- Pressure tube of a double-acting cylinder that raises a loader's arm.
- Datum: the closed end, where a cap is welded on. The cap's 75.8 mm spigot enters 6 mm and its nose 22 mm.
- Piston: for a 76 mm bore, 45 mm long, stroke 645 mm, stopping on the nose.
- Open end: the rod's guide enters 36 mm and stops the piston. It fills the bore for 20 mm, with an O-ring 12 mm in. A threaded ring is welded round the last 10 mm and bored to suit.
- Oil: one 12 mm port at each end, both on one side, always open. Each port's boss has a 25.8 mm spigot, 4 mm long.
- Pressure: 22.8 MPa.
- Room: nearest wall 65 mm from the axis.
- 300 a year.

Adding up what must fit inside gives the length: 22 + 45 + 645 + 36 = 748 mm. Drawn S355 tube comes close to size and welds well, so I saw it to length, drill it and hone the bore to 76 mm. Boring it from bar would waste most of the steel.

With 90 mm outside, the wall is 7 mm. At 22.8 MPa the hoop stress at the bore is 22.8 × (45² + 38²) / (45² − 38²) = 136 MPa. The ring round the open end still has room before the wall.

The ports lie 15 and 719 mm from the closed end. The first opens between the cap's spigot and the stopped piston, the second beside the guide's slimmer nose, so neither is ever covered. Each has a 26 mm socket, 4 mm deep, which locates its boss for welding.

The open end has a lead-in, 1.5 mm wide over 2.6 mm, so that piston seal and O-ring pass its rim uncut. The piston seal must then cross the second port, whose edge in the bore could cut it if left sharp, so I round that edge by 0.5 mm once the bore is honed.

CAD program (FreeCAD, mm):

```python
"""Lift barrel, along z from the axis of the cylinder's foot pin; its closed end, the brief's datum, lies at z = 55."""

import FreeCAD as App
import Part
from FreeCAD import Vector

LIFT_RANGE = (-40, 605)
EYE_FLAT = 33
BORE = 76
TUBE = 90
BASE = EYE_FLAT + 8  # how far from the foot pin's axis the cap widens to the tube
CAP_SEAT = 14
CAP_NOSE = 36
PISTON_L = 45
GLAND_NOSE = 36
LEAD_IN = (1.5, 2.6)
PORT_SEAT = 4
PORT_BORE = 12
PORT_D = 26
PORT_IN = (15, 29)
PORT_ROUND = 0.5  # of the second port's edge in the bore, which the piston seal crosses on its way in

foot = BASE + CAP_SEAT
end = BASE + CAP_NOSE + PISTON_L + LIFT_RANGE[1] - LIFT_RANGE[0] + GLAND_NOSE
bore, outside = BORE / 2, TUBE / 2
ports = (foot + PORT_IN[0], end - PORT_IN[1])


def spin(points):
    """Revolves a half section (radius, height) about z."""
    corners = [Vector(r, 0, z) for r, z in points]
    face = Part.Face(Part.makePolygon(corners + corners[:1]))
    return face.revolve(Vector(0, 0, 0), Vector(0, 0, 1), 360)


barrel = spin([(bore, foot), (outside, foot), (outside, end), (bore + LEAD_IN[0], end), (bore, end - LEAD_IN[1])])
for z in ports:
    seat = Part.makeCylinder(PORT_D / 2, 2 * PORT_SEAT, Vector(0, outside - PORT_SEAT, z), Vector(0, 1, 0))
    hole = Part.makeCylinder(PORT_BORE / 2, TUBE, Vector(0, 0, z), Vector(0, 1, 0))
    barrel = barrel.cut(seat).cut(hole)

port_edge = [
    e for e in barrel.Edges
    if bore - 1 < e.CenterOfMass.y < bore + 1 and e.CenterOfMass.z > ports[0] + PORT_BORE
]
result = barrel.makeFillet(PORT_ROUND, port_edge)
Part.show(result)
```
